Where a drone's leg is bolted under its body, something must fill the space between the two body plates and make both share the leg's load. The plates are 3 mm thick with inner faces 60 mm apart; about the block's upright axis, four M5 screws pass down through both plates into the leg's bracket, on a rectangle 36 mm across the aircraft and 40 mm along it. A landing brings a moment of 100 N m about the fore-and-aft direction, and 400 blocks are needed a year.

The section is the same from plate to plate, so the block is a 6063 extrusion cut 60 mm long, with no machining on its sides.

The moment presses on one side and pulls on the other: 100 N m / 0.036 m = 2.8 kN. The screws take the pull. On the pressed side a 49 mm wall, 2 mm thick, sees less than 29 MPa. The plates then work as a pair 63 mm apart, each taking 1.6 kN in its own plane, where one plate alone would bend.

- The outside is 45 × 49 mm, a rectangular tube that puts metal round the screws and leaves the middle empty.
- Each corner has a 5.5 mm screw port with a 1.75 mm wall, so the plates are held apart right beside the screws.
- The ports open inward by 3 mm. Closed, each would need its own slender core in the die.

The model, in build123d:

```python
"""Leg block."""

import math
from build123d import *

QUARTERS = ((1, -1), (1, 1), (-1, 1), (-1, -1))
FRAME_GAP = 60
BRACKET_SCREWS = [(x, y) for x in (-18.5, 17.5) for y in (-20, 20)]
LEG_BLOCK_WALL, PORT_R, PORT_MOUTH = 2, 4.5, 3  # a block over each bracket hands the leg's moment to both plates
CLEAR = {3: 3.4, 4: 4.5, 5: 5.5, 6: 6.6, 8: 8.2}


def circles(points, d, mode=Mode.SUBTRACT):
    with Locations(*points):
        Circle(d / 2, mode=mode)


def leg_block_section():
    """A rectangular tube with an open screw port in each corner, about its own middle."""
    xs, ys = (sorted({p[i] for p in BRACKET_SCREWS}) for i in (0, 1))
    width, length = xs[1] - xs[0], ys[1] - ys[0]
    with BuildSketch() as section:
        RectangleRounded(width + 2 * PORT_R, length + 2 * PORT_R, PORT_R)
        Rectangle(width + 2 * (PORT_R - LEG_BLOCK_WALL), length + 2 * (PORT_R - LEG_BLOCK_WALL), mode=Mode.SUBTRACT)
        ports = [(sx * width / 2, sy * length / 2) for sx, sy in QUARTERS]
        circles(ports, 2 * PORT_R, Mode.ADD)
        circles(ports, CLEAR[5])
        for x, y in ports:
            with Locations(Pos(x, y) * Rot(0, 0, math.degrees(math.atan2(-y, -x)))):
                Rectangle(2 * PORT_R, PORT_MOUTH, align=(Align.MIN, Align.CENTER), mode=Mode.SUBTRACT)
    return section.sketch


with BuildPart() as post:
    extrude(leg_block_section(), FRAME_GAP)

result = post.part
```
